- Closes one open side of the space under a mower's engine bridge, where a V-belt and two pulleys run.
- Datum: the deck's upper face, at the middle of the opening.
- The opening is 324 mm long between the bridge's legs. The bridge's upper face is 54 mm above the deck.
- The belt runs 35 mm above the deck.
- Two M6 threads in the deck, 120 mm apart, lie 15 mm outside the bridge's edge.
- On the right a lug is welded to the deck, its inner face 26 mm outside the bridge's edge. It starts 68 mm behind the middle of the opening and runs rearward.
- On the left the engine's air filter hangs 44 mm above the bridge's upper face, over the front of the opening's edge.
- The same piece must fit the left and the right side.
- It comes off for a belt change, with a spanner from outside.
- Clippings, rain, engine vibration. 1,000 a year.

Fingers and clippings must stay away from the belt, and the load is little more than a knock. An angle of 1.5 mm DC01 is enough, laser-cut and folded once.

The wall is 322 mm long, 1 mm short of each leg, and reaches the bridge's upper face at 54 mm. It stands 1 mm outside the bridge's edge, so it comes off without catching on the bridge. On the left the air filter is in the way of a straight lift, so there the piece is drawn outward and tilted from under it. The foot turns outward, where a spanner reaches both bolts. It is 20 mm wide and 180 mm long, with 6.6 mm holes 60 mm either side of the middle. On the right the lug sets that width: the foot's last 22 mm run beside it, where a fillet takes 3 to 4 mm. A foot 24 mm wide would end 1 mm from the lug and land on the weld; 20 mm leaves 5 mm, and the bolt heads reach 19.8 mm and still sit on it.

Beyond the foot the wall stops 4 mm above the deck, so only the middle length is bent. Everything is symmetrical about that middle, and turning the piece round makes the other hand. Its free edges are broken by 0.3 mm and it is powder-coated.

The part in CadQuery (millimetres):

```python
"""Belt shield. x = 0 is the wall's inner face, 1 mm outside the bridge's edge; x points outward, and z up from the deck."""

import cadquery as cq

SIDES = (-1, 1)  # left, right
CLEAR = {3: 3.4, 4: 4.5, 5: 5.5, 6: 6.6, 8: 9, 10: 11, 12: 13}  # clearance holes, ISO 273
EDGE_BREAK = 0.3  # on the cut edges of both faces; the holes stay sharp
SHEET = 1.5
BEND_R = 1.5
DECK_Z = 154
BRIDGE_T = 5
BRIDGE_Z = 208
BRIDGE_YS = (-134, 200)
SHIELD_L = BRIDGE_YS[1] - BRIDGE_YS[0] - 2 * BRIDGE_T - 2
SHIELD_FOOT = 20  # stays clear of the weld of the deck's lug on the right
SHIELD_FOOT_L = 180
SHIELD_BOLT = (14, 60)


def belt_shield_blank():
    top = BRIDGE_Z - DECK_Z
    bend = BEND_R + SHEET  # outside radius

    # closes one side of the bridge
    wall = (
        cq.Workplane("YZ", origin=(0, 0, (4 + top) / 2))
        .rect(SHIELD_L, top - 4)
        .extrude(SHEET)
        .edges("|X")
        .fillet(3)
    )
    foot = (
        cq.Workplane("XZ")
        .moveTo(0, top)
        .lineTo(0, bend)
        .tangentArcPoint((bend, 0), relative=False)
        .lineTo(SHIELD_FOOT, 0)
        .lineTo(SHIELD_FOOT, SHEET)
        .lineTo(bend, SHEET)
        .tangentArcPoint((SHEET, bend), relative=False)
        .lineTo(SHEET, top)
        .close()
        .extrude(SHIELD_FOOT_L / 2, both=True)
    )
    holes = (
        cq.Workplane("XY")
        .pushPoints([(SHIELD_BOLT[0], k * SHIELD_BOLT[1]) for k in SIDES])
        .circle(CLEAR[6] / 2)
        .extrude(SHEET)
    )
    return wall.union(foot).cut(holes)


def is_cut_edge(edge):
    """True for the outline of both faces, not for holes, edges across the sheet or the bend's tangent lines."""
    across = abs(edge.Length() - SHEET) < 0.01
    bend_line = abs(edge.Length() - SHIELD_FOOT_L) < 0.01 and edge.Center().x < SHIELD_FOOT / 2
    return not (edge.IsClosed() or across or bend_line)


result = belt_shield_blank().edges().filter(is_cut_edge).chamfer(EDGE_BREAK)
```
